- Carries the control board and switchgear in a vehicle's nose, so that they can be wired on the bench and lifted out together.
- Datum: middle of the nose's rear wall, at floor level; x forward, y left.
- Stands on four posts, 12 mm high with M4 threads, at x 51 and 199, y ±155.
- Under it, eight castor screws end 8 mm above the floor, at x 103 and 183, y ±90 and ±150.
- Front wall at x 221, sides at y ±202. Cables rise in the first 30 mm.
- Board: M3 posts at x 78 and 178, y 2 and 142.
- Switchgear rail: M4 screws at x 50 and 200, y −99.
- About 1.2 kg in all; knocks of 5 g.
- 200 a year.

A 5 g knock on 1.2 kg is 60 N. In the middle of the 310 mm between the posts it gives 4.6 N m, and a 3 mm plate 180 mm wide, less two nut holes, works at 4,600 / 257 = 18 MPa. Aluminium is ample for that, keeps the loaded plate light to lift out, and needs no coating in a dry nose.

The plate is flat, 180 × 330 mm with 5 mm corners, and laser-cut in one go. It starts at x 35, ahead of the rising cables, and ends 6 mm before the front wall.

The board's and the rail's screws hold in press nuts, since 3 mm of aluminium gives poor threads for parts that get replaced. The nuts stand at most 3.2 mm below the plate. The castor screws leave 4 mm free there, and none lies straight under a nut. The four corner holes are plain, 4.5 mm, so four screws from above release the whole plate.

CAD program (build123d, mm):

```python
"""Electrical plate, drawn in the vehicle's frame: the nose's rear wall is at x 197, and the floor under the posts at z 104."""

from build123d import *

TRAY_Z, TRAY_T, TRAY_XS, TRAY_HALF = 116, 3, (232, 412), 165
TRAY_TOP = TRAY_Z + TRAY_T
TRAY_POSTS = [(x, y) for x in (248, 396) for y in (-155, 155)]
BOARD_AT = (325, 72)
BOARD_HOLES = (100, 140)
DIN_AT = (322, -99)
DIN_PITCH = 150
CLEAR = {3: 3.4, 4: 4.5, 5: 5.5, 6: 6.6, 8: 9, 10: 11}
NUT_HOLE = {3: 4.5, 4: 5.5, 5: 6.5, 6: 8, 8: 10}
HANGING = (Align.CENTER, Align.CENTER, Align.MAX)
SIDES = (1, -1)


def grid(place, size):
    return [place * Pos(i * size[0] / 2, j * size[1] / 2) for i in SIDES for j in SIDES]


def pair(place, dx, dy=0):
    return [place * Pos(s * dx / 2, s * dy / 2) for s in SIDES]


BOARD_POST_AT = grid(Pos(*BOARD_AT, TRAY_TOP), BOARD_HOLES)
DIN_SCREW_AT = pair(Pos(*DIN_AT, TRAY_TOP + 1), DIN_PITCH)


def drill(places, d, depth=25):
    """Plain holes that run down from the places."""
    with Locations(*places):
        Cylinder(d / 2, depth, align=HANGING, mode=Mode.SUBTRACT)


with BuildPart() as plate:
    with BuildSketch(Plane.XY.offset(TRAY_Z)):
        with Locations((sum(TRAY_XS) / 2, 0)):
            RectangleRounded(TRAY_XS[1] - TRAY_XS[0], 2 * TRAY_HALF, 5)
    extrude(amount=TRAY_T)
    drill([Pos(x, y, TRAY_TOP) for x, y in TRAY_POSTS], CLEAR[4])
    drill(BOARD_POST_AT, NUT_HOLE[3])
    drill(DIN_SCREW_AT, NUT_HOLE[4])

result = plate.part
```
